A glass lifter's frame turns by hand about a level axis and is locked by one spring plunger. This part gives the plunger its locking positions.

- Plunger: 15.7 mm diameter with a 1.5 mm nose chamfer, 100 mm above the axis. Its tip reaches the hub's face and withdraws 9 mm.
- Lock the frame square, and with either of its diagonals, which lie 36° from horizontal, standing level or upright.
- Hub behind: 62 mm pilot, 160 mm flange, four M6 threads at 70 mm radius on the level and upright lines. Four 7 mm drain holes lie between them at 45°.
- Frame ring around it: 248 mm bore, to be joined permanently.
- A fixed yoke stands 11 mm in front of the hub's face.
- Torque on the lock: 390 N·m.
- The frame and up to 800 kg of glass hang on the hub through this part alone. The glass's weight acts up to 100 mm behind it.
- Outdoors, in rain. 200 a year.

Standing either diagonal level or upright takes turns of 36° and 54° each way. With the square positions, that makes twelve holes: 0°, 36° and 54° in every quadrant.

The disc is laser cut from 8 mm S355, which welds to the ring and needs no tooling. Eight millimetres leaves the withdrawn plunger 1 mm clear. The lock force is 390 / 0.1 = 3.9 kN, or 38 MPa on the 6.5 mm of plunger behind its nose.

The hanging glass loads the disc harder: 7.85 kN × 0.1 m = 785 N·m. At the edge of the hub's flange that is at most 785 000 / (π × 80²) = 39 N/mm. Over the 44 mm to the ring it bends the disc to 39 × 44 × 6 / 8² = 161 MPa, under half of S355's yield. The weld to the ring carries this load too, so it runs all round.

The holes are 17 mm, so the plunger still drops in after zinc coating; the price is about 0.7° of play. The closest pair keeps 14 mm of metal between them.

The outside is 247.8 mm for the ring and the middle hole 62.4 mm for the pilot. The four screw holes are countersunk, because the yoke passes only 3 mm away. Four 7 mm holes continue the hub's drains.

The part in build123d (millimetres):

```python
"""Index disc."""

from math import cos, radians, sin
from build123d import *

CLEAR = {3: 3.4, 4: 4.5, 5: 5.5, 6: 6.6, 8: 9}  # ISO 273 medium
CSK_M6 = 13.5
RING_R = 130
RING_T = 6
DISC_T = 8
DISC_R = RING_R - RING_T - 0.1
INDEX_R, INDEX_D = 100, 17
INDEX_ANGLES = [quarter + a for quarter in (0, 90, 180, 270) for a in (0, 36, 54)]
HUB_BOLT_R, DRAIN_D = 70, 7
HUB_PILOT = 62


def polar(r, angle):
    return r * cos(radians(angle)), r * sin(radians(angle))


HUB_SCREWS = [polar(HUB_BOLT_R, a) for a in (0, 90, 180, 270)]
DRAINS = [polar(HUB_BOLT_R, a) for a in (45, 135, 225, 315)]

with BuildPart() as disc:
    with BuildSketch():
        Circle(DISC_R)
        Circle(HUB_PILOT / 2 + 0.2, mode=Mode.SUBTRACT)
        with Locations(*[polar(INDEX_R, a) for a in INDEX_ANGLES]):
            Circle(INDEX_D / 2, mode=Mode.SUBTRACT)
        with Locations(*DRAINS):
            Circle(DRAIN_D / 2, mode=Mode.SUBTRACT)
    extrude(amount=DISC_T)
    with Locations(*[(x, y, DISC_T) for x, y in HUB_SCREWS]):
        CounterSinkHole(CLEAR[6] / 2, CSK_M6 / 2, counter_sink_angle=90)

result = disc.part
```
